A toothed belt has to turn a robot's roll nut; design the wheel on the nut. The belt is HTD 5M, 15 mm wide, and comes from a 25-tooth wheel whose only flange is at the belt's lower edge. We need a 2:1 reduction, 20 N·m at peak and 233 rpm.

The nut is 47 mm across, with six M4 threads on a 38 mm circle in its upper end face. A 25 mm shaft slides up and down through it. Take that end face as datum: the nut's fixed bearing ring lies 12 mm below it, another spinning wheel 12 mm above, and the belt's middle runs 1.5 mm below. Screws can be reached only from above. Dry, inside a cover; 300 a year.

Two to one on 25 teeth means 50 teeth, 78.4 mm over the tips. The peak of 20 N·m pulls 500 N in the belt.

The space is 24 mm high, so I sink the nut into the wheel: a 47 mm recess 10 mm deep centres it and brings the belt over the nut's end. The wheel is 18.5 mm high in all, 17 mm of teeth and a 1.5 mm flange. That leaves 2 mm below and 3.5 mm above. The flange is on top; with the lower one on the other wheel, the belt can't leave either way.

Six M4 heads sink 4.5 mm into the upper face, with 4 mm of metal under them. At 19 mm radius each screw's share of the torque is only 175 N. The 27 mm bore clears the shaft by 1 mm a side.

It is turned from 6061, then toothed on a mill.

The model, in build123d:

```python
"""Spline pulley, drawn upside down: its upper face, with the flange, is at z = 0, and the nut's end face comes to z = 8.5."""

import math
from typing import NamedTuple
from build123d import *

UP = (Align.CENTER, Align.CENTER, Align.MIN)
DOWN = (Align.CENTER, Align.CENTER, Align.MAX)
FLIP = Rot(180, 0, 0)
FINE_PITCH = {24: 1.5}
PITCH = {3: 0.5, 4: 0.7, 5: 0.8, 6: 1.0, 8: 1.25, 10: 1.5, 16: 2.0} | FINE_PITCH  # ISO 261
CLEAR = {3: 3.4, 4: 4.5, 5: 5.5, 6: 6.6, 10: 11}  # ISO 273 medium
COUNTERBORE = {4: 8, 5: 9.5, 10: 17.5}
LEAD_IN = 0.5


class Holes(NamedTuple):
    """Like holes, sunk into a face whose normal points out of the metal."""
    face: Plane
    points: list
    d: float
    depth: float
    tapped: bool = False
    through: bool = False

    def places(self, above=0.0):
        return [self.face.location * Pos(x, y, above) for x, y in self.points]


def circle_of(pcd, count, start=0.0, x=0.0):
    return [(x + pcd / 2 * math.cos(a), pcd / 2 * math.sin(a)) for a in (math.radians(start + 360 * k / count) for k in range(count))]


def top(z):
    return Plane.XY.offset(z)


def underside(z):
    return Plane((0, 0, z), (1, 0, 0), (0, 0, -1))


BELT_PITCH = 5
PITCH_LINE = 0.57
GROOVE_R, GROOVE_DEPTH, GROOVE_FLARE, TOOTH_TIP_R = 1.55, 2.16, 6, 0.5  # the groove for an ISO 13050 H5M tooth, 3.05 wide and 2.06 high
SPLINE_TEETH = 50
TOOTH_WIDTH = 17
PULLEY_FLANGE = 1.5
PULLEY_RIM = 2.3
PULLEY_BORE = 27
PULLEY_SINK = 4.5
PULLEY_T = TOOTH_WIDTH + PULLEY_FLANGE


def tip_radius(teeth):
    return round(teeth * BELT_PITCH / math.tau - PITCH_LINE, 2)


NUT_D = 47
NUT_PCD = 38
NUT_SCREWS = 6
NUT_RECESS = 10


def drill(*sets):
    """Sinks sets of holes into the part being built; a blind thread has its tap drill three pitches deeper."""
    for holes in sets:
        with Locations(*holes.places()):
            Cylinder(holes.d / 2, holes.depth, align=DOWN, mode=Mode.SUBTRACT)
            if holes.tapped and not holes.through:
                Cylinder((holes.d - PITCH[holes.d]) / 2, holes.depth + 3 * PITCH[holes.d], align=DOWN, mode=Mode.SUBTRACT)


def bore(d, z0, z1, x=0.0, lead_in=()):
    """An upright bore in the part being built, with a lead-in chamfer at the heights named."""
    with Locations((x, 0, z0)):
        Cylinder(d / 2, z1 - z0, align=UP, mode=Mode.SUBTRACT)
    for z in lead_in:
        with Locations(Pos(x, 0, z) * (FLIP if z == z1 else Rot())):
            Cone(d / 2 + LEAD_IN, d / 2, LEAD_IN, align=UP, mode=Mode.SUBTRACT)


def groove_side(teeth, off=0.0):
    """Half a groove about +x: its root, the two ends of its flared flank, and where the tip radius meets the rim; or the line that runs off from these."""
    rim = tip_radius(teeth)
    centre, along, across = Vector(rim - GROOVE_DEPTH + GROOVE_R, 0), *(Vector(1, 0).rotate(Axis.Z, GROOVE_FLARE + turn) for turn in (0, 90))
    start = centre + across * (GROOVE_R + TOOTH_TIP_R)
    flank = along * (math.sqrt((rim - TOOTH_TIP_R) ** 2 - start.dot(across) ** 2) - start.dot(along))
    foot = centre + across * (GROOVE_R - off)
    return centre - Vector(GROOVE_R - off, 0), foot, foot + flank, (start + flank).normalized() * (rim + off)


def groove(teeth):
    root, *left = groove_side(teeth)
    right, outside = [Vector(p.X, -p.Y) for p in left], Vector(2, 0)
    with BuildSketch() as gap:
        with BuildLine():
            ThreePointArc(left[0], root, right[0])
            for (foot, shoulder, tip), side in ((left, -1), (right, 1)):
                Line(foot, shoulder)
                RadiusArc(shoulder, tip, side * TOOTH_TIP_R)
            Polyline(left[2], left[2] + outside, right[2] + outside, right[2])
        make_face()
    return gap.face()


def flange_radius(teeth):
    return round(2 * (tip_radius(teeth) + PULLEY_RIM)) / 2


def toothed_wheel(teeth):
    """Teeth over one flange; the two wheels of a belt have theirs on opposite sides."""
    gap = groove(teeth)
    with BuildPart() as wheel:
        with BuildSketch(top(PULLEY_FLANGE)):
            Circle(tip_radius(teeth))
            with PolarLocations(0, teeth, 180 / teeth):
                add(gap, mode=Mode.SUBTRACT)
        extrude(amount=TOOTH_WIDTH)
        Cylinder(flange_radius(teeth), PULLEY_FLANGE, align=UP)
    return wheel.part


NUT_POINTS = circle_of(NUT_PCD, NUT_SCREWS)
PULLEY_HOLES = Holes(top(PULLEY_T), NUT_POINTS, CLEAR[4], PULLEY_T, through=True)
SPLINE_PULLEY_SINKS = Holes(underside(0), NUT_POINTS, COUNTERBORE[4], PULLEY_SINK)

with BuildPart() as pulley:
    add(toothed_wheel(SPLINE_TEETH))
    bore(PULLEY_BORE, 0, PULLEY_T)
    bore(NUT_D, PULLEY_T - NUT_RECESS, PULLEY_T, lead_in=[PULLEY_T])
    drill(PULLEY_HOLES, SPLINE_PULLEY_SINKS)

result = pulley.part
```
